- Covers a toothed belt and its two pulleys on the face of an upright beam, so that no finger is drawn in.
- Datum: middle of the belt loop, on the beam's face; x along the belt, z away from a guide rail that lies on the negative side, y out from the beam.
- Pulleys at x ±290, 36 across their flanges; one can be moved by 4 to tension the belt. The outermost part, an idler's head, ends at y 20.
- A carriage passes at y 24.
- Its bracket reaches the belt from the rail's side and runs along x. Its neck fills y 1 to 7.5; beyond the neck it leaves a free notch from z −26 to −20.5.
- Beam: M4 threads at x −240, 0 and 240, z 32; its edge is at z 37.
- A test finger of 12 mm must not enter.
- 80 a year.

There are only 4 mm between idler and carriage. Sheet of 1 mm fits there: the guard's face lies from y 21.5 to 22.5, with 1.5 free on either side. Nothing heavier is needed, so it is DC01, laser cut, folded and powder coated black.

The section is a box open to the beam. A foot on the beam takes three M4 screws, the roof lies at z 25, then come the face and a lip that turns back towards the beam at z −23.5. The lip runs in the bracket's notch, with at least 2 mm above and below it.

It ends at y 8.5. That leaves a slot 1 mm wider than the neck needs, and still too narrow for a 12 mm finger.

The ends are folded in at x ±317. The pulley's flange reaches 290 + 4 + 18 = 312 at full tension, so 4 mm remain inside. Foot, roof and lip are bent first, and the ends last.

The part in CadQuery (millimetres):

```python
"""Belt guard. Boxes in a belt and its pulleys; the slot that is left for the bracket faces the rail and is narrower than a finger."""

import cadquery as cq

CLEARANCE = {3: 3.4, 4: 4.5, 5: 5.5, 6: 6.6, 8: 9, 10: 11}
GUARD_T = 1
BEAM_TOP = 90
BELT_Z = 53
BELT_SPAN = 580
BELT_YS = (9, 18)
TOOTH_W = 3
CLAMP_HEEL = BELT_YS[0] - TOOTH_W / 2
BELT_GUARD_HALF, BELT_GUARD_Y, BELT_GUARD_ZS, BELT_GUARD_SLOT = BELT_SPAN / 2 + 27, 22.5, (-23.5, 25), CLAMP_HEEL + 1
BELT_GUARD_SCREWS = [(x, BELT_GUARD_ZS[1] + 7) for x in (-240, 0, 240)]

(lip, roof), half, face, relief = BELT_GUARD_ZS, BELT_GUARD_HALF, BELT_GUARD_Y, 2 * GUARD_T + 0.5
top = BEAM_TOP - BELT_Z
t = GUARD_T
inside, outside = t, 2 * t  # bend radii

# Lip, face, roof and screw flange, bent from one sheet
cover = (
    cq.Workplane("YZ", origin=(-(half - relief), 0, 0))
    .moveTo(BELT_GUARD_SLOT, lip)
    .lineTo(face - outside, lip)
    .tangentArcPoint((outside, outside))
    .lineTo(face, roof - outside)
    .tangentArcPoint((-outside, outside))
    .lineTo(t + inside, roof)
    .tangentArcPoint((-inside, inside))
    .lineTo(t, top)
    .lineTo(0, top)
    .lineTo(0, roof - t + outside)
    .tangentArcPoint((outside, -outside))
    .lineTo(face - t - inside, roof - t)
    .tangentArcPoint((inside, -inside))
    .lineTo(face - t, lip + t + inside)
    .tangentArcPoint((-inside, -inside))
    .lineTo(BELT_GUARD_SLOT, lip + t)
    .close()
    .extrude(2 * (half - relief))
)

# Face and the two end walls
ends = (
    cq.Workplane("XY", origin=(0, 0, lip + relief))
    .moveTo(half, 0.5)
    .lineTo(half, face - outside)
    .tangentArcPoint((-outside, outside))
    .lineTo(-half + outside, face)
    .tangentArcPoint((-outside, -outside))
    .lineTo(-half, 0.5)
    .lineTo(-half + t, 0.5)
    .lineTo(-half + t, face - t - inside)
    .tangentArcPoint((inside, inside))
    .lineTo(half - t - inside, face - t)
    .tangentArcPoint((inside, -inside))
    .lineTo(half - t, 0.5)
    .close()
    .extrude(roof - lip - 2 * relief)
)

screws = (
    cq.Workplane("XZ")
    .pushPoints(BELT_GUARD_SCREWS)
    .circle(CLEARANCE[4] / 2)
    .extrude(-GUARD_T)
)

result = cover.union(ends).cut(screws)
```
